Please design the cover for the front and front half of the top of a gantry beam, 620 mm long. It keeps hands and dust off a belt drive and carries a signal lamp.

Datum: the beam's centre line, at its underside. The beam's front face is 60 mm forward, with M4 threads 7.5 mm up at the middle and 290 mm to each side. Blocks at both beam ends are flush with that face and have tops 63.5 mm up; the corner between is rounded to 2 mm. The carriage beneath reaches 50 mm up.

A moving neck rises through the top; its front face is 10.5 mm behind the centre line. The head's back, which starts 15 mm up, passes 63.5 mm forward, and its arm passes 68 mm up.

The lamp stands 240 mm left and 27 mm forward. It has a 13.8 mm spigot and three M3 screws on a 50 mm circle, one of them straight behind its centre. Nuts must stay in the cover.

A hand may lean on the top with 20 N. 100 a year.

Room decides the section: 4.5 mm over the end blocks, and 3.5 mm between beam and passing head. Sheet of 1.5 mm leaves 3 mm above and 2 mm in front.

I take DC01 steel, laser-cut with all its holes, folded once and powder-coated. The inside radius of 1.5 mm suits the sheet. One fold gives a front 65 mm high and a lid that rests on the end blocks. The lid ends 9.8 mm behind the centre line, 0.7 mm short of the neck, so the slot stays narrow.

That free edge is the weak side. If about 150 mm of lid shares a 20 N push, it sags 20 x 71³ / (3 x 210,000 x 42) = 0.3 mm, and the front, which bends with it, adds about 0.6 mm. The carriage is 13.5 mm below.

Three 4.5 mm holes take the M4 screws. Button heads stand 2.2 mm out, more than the 2 mm in front, but they end 11.3 mm up and so pass below the head's back. The lamp gets a 14 mm hole and three 4.2 mm holes for self-clinching M3 nuts.

CAD program (FreeCAD, mm):

```python
"""Beam front cover."""

import math
import FreeCAD as App
import Part
from FreeCAD import Vector

UP = Vector(0, 0, 1)
FRONT = Vector(0, -1, 0)


def polar(radius, angle, centre=(0, 0)):
    return (centre[0] + radius * math.cos(math.radians(angle)), centre[1] + radius * math.sin(math.radians(angle)))


def ring(radius, count, start=0, centre=(0, 0)):
    return [polar(radius, start + 360 * k / count, centre) for k in range(count)]


CLEAR = {3: 3.4, 4: 4.5, 5: 5.5, 6: 6.6, 8: 9, 10: 11}
CLINCH_HOLE = 4.2  # for an M3 self-clinching nut
SHEET, BEND_R = 1.5, 1.5
HALF = 310
BRIDGE_D = 120
BEAM_T = 15
BEAM_H = 65
BEAM_SCREW_X = (-290, 0, 290)
BEAM_SLOT = (9.8, 21.2)
LAMP_AT = (-240, -27)
LAMP_SCREWS = ring(25, 3, 90, LAMP_AT)


def drilled(shape, places, way, d, depth):
    """Holes from places on the face that looks along way, into the metal."""
    return shape.cut([Part.makeCylinder(d / 2, depth, p, -way) for p in places])


face = -BRIDGE_D / 2 - SHEET
bend = (face + SHEET + BEND_R, BEAM_H - SHEET - BEND_R)  # centre of the bend, (y, z)


def at(y, z):
    """A point of the section at the cover's left end."""
    return Vector(-HALF, y, z)


outer = [at(*polar(BEND_R + SHEET, a, bend)) for a in (90, 135, 180)]
inner = [at(*polar(BEND_R, a, bend)) for a in (180, 135, 90)]
top_outer, top_inner = at(BEAM_SLOT[0], BEAM_H), at(BEAM_SLOT[0], BEAM_H - SHEET)
low_outer, low_inner = at(face, 0), at(face + SHEET, 0)

section = Part.Wire([
    Part.LineSegment(top_outer, outer[0]).toShape(),
    Part.Arc(*outer).toShape(),
    Part.LineSegment(outer[2], low_outer).toShape(),
    Part.LineSegment(low_outer, low_inner).toShape(),
    Part.LineSegment(low_inner, inner[0]).toShape(),
    Part.Arc(*inner).toShape(),
    Part.LineSegment(inner[2], top_inner).toShape(),
    Part.LineSegment(top_inner, top_outer).toShape(),
])
part = Part.Face(section).extrude(Vector(2 * HALF, 0, 0))

part = drilled(part, [Vector(x, face, BEAM_T / 2) for x in BEAM_SCREW_X], FRONT, CLEAR[4], SHEET)
part = drilled(part, [Vector(*LAMP_AT, BEAM_H)], UP, 14, SHEET)
part = drilled(part, [Vector(x, y, BEAM_H) for x, y in LAMP_SCREWS], UP, CLINCH_HOLE, SHEET)

result = part
Part.show(result)
```
